The 3 mm steel side plate of a floor sweeper has a round-ended opening, 101 × 56 mm, through which a toothed belt is changed; this part shuts it against dust and fingers. Two M3 threads in the plate lie on the opening's short centreline, 32.5 mm either side of its middle, other parts on the plate stand 12 mm from the opening's edge, and the drive wheel's tyre turns 25 mm outside the plate. It comes off at every belt change, carries no load beyond a knock, and is needed 400 times a year.

All this part has to do is overlap an opening, so it is a flat plate: 2 mm S235, laser cut, tumbled and powder coated, with no bends and no tool.

Its outline is the opening grown by 9 mm all round, 119 × 74 mm. That leaves 3 mm to the nearest neighbours. The two 3.4 mm holes are 65 mm apart and sit in the middle of the rim, with 2.8 mm of steel between each hole and the cover's edge.

With M3 button heads 1.65 mm high, the cover stands less than 4 mm off the plate, far inside the 25 mm to the tyre. It is symmetrical, so it can't be fitted the wrong way round.

CAD program (CadQuery, mm):

```python
"""Belt cover."""

import cadquery as cq

THIN = 2
CLEAR = {3: 3.4, 4: 4.5, 5: 5.5, 6: 6.6, 8: 9}
HATCH_D, HATCH_L, HATCH_RIM = 56, 45, 9  # the belt is tightened and changed through this hatch, which reaches to the big pulley; it passes between that and the side plate

cover = (
    cq.Workplane("XY")
    .slot2D(HATCH_L + HATCH_D + 2 * HATCH_RIM, HATCH_D + 2 * HATCH_RIM)
    .extrude(THIN)
    .pushPoints([(0, -(HATCH_D + HATCH_RIM) / 2), (0, (HATCH_D + HATCH_RIM) / 2)])
    .circle(CLEAR[3] / 2)
    .cutThruAll()
)

result = cover
```
